- Spreads grip load into the foam behind a fingertip or thumb pad of a prosthetic hand, so that the steel core's edge does not cut it.
- Seat: the straight edge of a 2.28 mm thick steel core. Datum: the end of the seat nearest the fingertip.
- A tab on that edge, 8 mm long, 2.28 mm thick and 0.9 mm high, is centred 13 mm from the datum. The part is fixed to the core there.
- The straight edge is 32 mm long on a finger's core, and about twice that on the thumb's. The foam digit round it is 16 to 23 mm wide, and the core lies a little to one side of its middle.
- Load: 100 N from a bag handle up to 25 mm thick; local pressure about 1 MPa.
- Foam is cast round it afterwards.
- Quantity: three per hand, 3,000 a year.

A bare core edge of 2.28 × 32 mm offers the foam 73 mm². A plate of the same length, 9 mm wide at the tip and 11 mm at the root, offers about 300 mm², so the mean pressure falls to about a quarter.

Sheet of 0.91 mm is enough. The core is off centre in the digit, so I shift the plate 1.5 mm to one side; its longer wing then stands out 5.9 mm. At 1 MPa that wing sees 5.9² / 2 / (0.91² / 6) = 126 MPa, well within S355, which also welds without trouble.

A slot of 8.2 × 2.48 mm drops over the tab with 0.1 mm play each side. It places the plate without a fixture, and the tab comes flush with the face for the weld. Rounded ends leave no corner to start a tear in the foam. The shape is flat and small, so it is laser cut and tumbled.

The model, in CadQuery:

```python
"""Pad plate. TIG welded across the edge of a core, behind the pad: the foam bears on its broad face, and is keyed round it."""

import math
import cadquery as cq


def polar(centre, radius, angle):
    return centre[0] + radius * math.cos(math.radians(angle)), centre[1] + radius * math.sin(math.radians(angle))


LINK_T = 2.28
PAD_T = 0.91
PAD_LENGTH = 32
PAD_R = (4.5, 5.5)
PAD_TAB, PAD_ASIDE, TAB_PLAY = (13, 8), 1.5, 0.2  # the tab that locates it: place and length; its middle lies beside the core


def pad_blank():
    tip, root = PAD_R
    a, b = (tip, PAD_ASIDE), (PAD_LENGTH - root, PAD_ASIDE)
    out = math.degrees(math.acos((tip - root) / math.dist(a, b)))
    return (
        cq.Workplane("XY")
        .moveTo(*polar(a, tip, -out))
        .lineTo(*polar(b, root, -out))
        .threePointArc((PAD_LENGTH, PAD_ASIDE), polar(b, root, out))
        .lineTo(*polar(a, tip, out))
        .threePointArc((0, PAD_ASIDE), polar(a, tip, -out))
        .close()
        .extrude(PAD_T)
    )


plate = pad_blank().cut(
    cq.Workplane("XY")
    .box(PAD_TAB[1] + TAB_PLAY, LINK_T + TAB_PLAY, 3 * PAD_T)
    .translate((PAD_TAB[0], 0, 0))
)

result = plate
```
